Design the last segment of a robot's thumb. It presses objects against the fingers with up to 14 N.

The origin is its joint, whose axis runs along x; the thumb points along −z and presses toward +y. The segment before it ends in a fork with 13.6 mm between its cheeks, rounded to 6.5 mm, and a fixed 3 mm pin. A steel link 1.2 mm thick lies in the same fork, against the −x cheek. It turns this segment by a 2 mm pin at y = 6, z = 0.5, over about 35°. The tip should end 29 mm from the joint.

A rubber pad of 10 × 16 mm, 2 mm thick, goes on the pressing side, centred near z = −16. The robot works indoors and handles everyday objects. We make 60 of these a year.

The rounded tip and the off-centre tongue would take several set-ups to mill. Sintered nylon gives both at once, and the load allows it. With 14 N on the pad, 16 mm from the joint, the link, which leans a little, must pull 14 × 16 / 5.7 = 39 N. Its pin sits in a hole of 1.9 mm, which grips it; the pressure at the hole's mouth is near 11 MPa.

The tongue runs from x = −5 to 6.5. That leaves 1.8 mm on one side for the link and 0.3 mm on the other. Its hole is 3.3 mm, so it turns freely on the fork's pin. A small horn on the tongue reaches out to the link's pin.

The full section starts at z = −7, 0.5 mm beyond the fork's round ends. From there it tapers to a blunt tip at −29. A flat at y = 4.5 takes the glued pad, whose face then stands at 6.5. The flat runs on past the pad, up to z = −7. If it stopped 0.3 mm beyond the pad, at z = −7.7, it would leave a nylon lip, 0.7 mm thick, that reaches y = 7. The lip would stand 0.5 mm ahead of the rubber, and a small flat object could rest on it.

CAD program (CadQuery, mm):

```python
"""Thumb tip."""

import math
import cadquery as cq

TIP_FACE = -4.5  # where the rubber of the pad sits
PIN, STUD, BITE = 1.5, 1, 0.1
R, HALF = 8, 9
TONGUE = (-5, 6.5)
TIP = 29
EAR = 6.5
NECK = 4.7
LEVER = (6, 0.5)


def polar(r, angle, centre=(0, 0)):
    return (centre[0] + r * math.cos(math.radians(angle)), centre[1] + r * math.sin(math.radians(angle)))


def belted(circles, plane):
    """A sketch that runs anticlockwise round circles (u, v, radius)."""
    pairs = list(zip(circles, circles[1:] + circles[:1]))
    normals = [math.degrees(math.atan2(b[1] - a[1], b[0] - a[0]) - math.acos((a[2] - b[2]) / math.dist(a[:2], b[:2]))) for a, b in pairs]
    sketch = plane.moveTo(*polar(circles[0][2], normals[-1], circles[0]))
    for (a, b), before, after in zip(pairs, normals[-1:] + normals, normals):
        turn = (after - before) % 360
        if a[2]:
            sketch = sketch.threePointArc(polar(a[2], before + turn / 2, a), polar(a[2], after, a))
        sketch = sketch.lineTo(*polar(b[2], after, b))
    return sketch.close()


def section(z, x0, x1, y0, y1, n):
    """The outline across Z at z, widest at y = 0. n: 2 an ellipse, 3 full, 6 nearly square."""
    x, half, edges = (x0 + x1) / 2, (x1 - x0) / 2, []
    turns = [k * math.pi / 400 for k in range(401)]
    rise = [abs(math.sin(t)) ** (2 / n) if 0 < k < 400 else 0 for k, t in enumerate(turns)]
    for high in (y1, y0):
        fine = [cq.Vector(x + half * math.copysign(abs(math.cos(t)) ** (2 / n), math.cos(t)), high * r, z) for t, r in zip(turns, rise)]
        run = [0]
        for a, b in zip(fine, fine[1:]):
            run.append(run[-1] + (b - a).Length)
        points = [fine[0]]
        for k in range(1, 12):
            s = run[-1] * k / 12
            i = max(j for j, length in enumerate(run) if length <= s)
            points.append(fine[i] + (fine[i + 1] - fine[i]) * ((s - run[i]) / (run[i + 1] - run[i])))
        points.append(fine[-1])
        ways = [cq.Vector(0, math.copysign(run[-1] / 12, way * high), 0) for way in (1, -1)]
        edges.append(cq.Edge.makeSpline(points, tangents=ways, parameters=[float(k) for k in range(13)], scale=False))
    return cq.Wire.assembleEdges(edges)


def evened(rows, count):
    """Rows at even steps, on curves that pass through the given ones and never overshoot them."""
    steps = [math.hypot(b[0] - a[0], max(abs(v - u) for u, v in zip(a[1:5], b[1:5]))) for a, b in zip(rows, rows[1:])]
    rates = [[(v - u) / h for u, v in zip(a, b)] for a, b, h in zip(rows, rows[1:], steps)]
    slopes = [rates[0], *([2 * p * q / (p + q) if p * q > 0 else 0 for p, q in zip(a, b)] for a, b in zip(rates, rates[1:])), rates[-1]]
    out = []
    for i in range(count):
        s, k = i * sum(steps) / (count - 1), 0
        while k < len(steps) - 1 and s > steps[k]:
            s, k = s - steps[k], k + 1
        t, h = s / steps[k], steps[k]
        out.append([(1 + 2 * t) * (1 - t) ** 2 * a + t * (1 - t) ** 2 * h * p + t * t * (3 - 2 * t) * b + t * t * (t - 1) * h * q
                    for a, b, p, q in zip(rows[k], rows[k + 1], slopes[k], slopes[k + 1])])
    return out


def skin(rows):
    """A smooth body through rows of (z, x0, x1, y0, y1, n)."""
    return cq.Workplane(obj=cq.Solid.makeLoft([section(*r) for r in evened(rows, 2 * len(rows))]))


def digit_tip(length, half):
    """An end that tapers to a round tip."""
    return skin([
        (-length, -2, 0.5, -2, 2, 2),
        (2 - length, -4, 2.5, -4.5, 4.5, 2.2),
        (8 - length, -6, 4, -6.3, 6.3, 2.4),
        (-0.45 * length, -6, 5, -6.3, 6.3, 2.6),
        (0, 1 - half, half - 1, -half, half, 3.5),
    ])


root = -EAR - 0.5
tip = digit_tip(TIP + root, R).rotate((0, 0, 0), (0, 0, 1), -90).translate((0, 0, root))

# the pad's flat runs on up to the tongue, so that no lip stands ahead of the rubber
pad = cq.Workplane(origin=(-10, -TIP_FACE, -TIP - 1)).box(20, 10 + TIP_FACE, TIP + 1 + root + 1, centered=False)
tip = tip.cut(pad)

tongue = belted(
    [(0, 0, NECK), (-NECK, root, 0), (NECK, root, 0), (*LEVER, 2.5)],
    cq.Workplane("YZ", origin=(TONGUE[0], 0, 0)),
).extrude(TONGUE[1] - TONGUE[0])

result = (
    tip.union(tongue)
    .cut(cq.Workplane("YZ").circle(PIN + 0.15).extrude(HALF, both=True))
    .cut(cq.Workplane("YZ").moveTo(*LEVER).circle(STUD - BITE / 2).extrude(HALF, both=True))
)
```
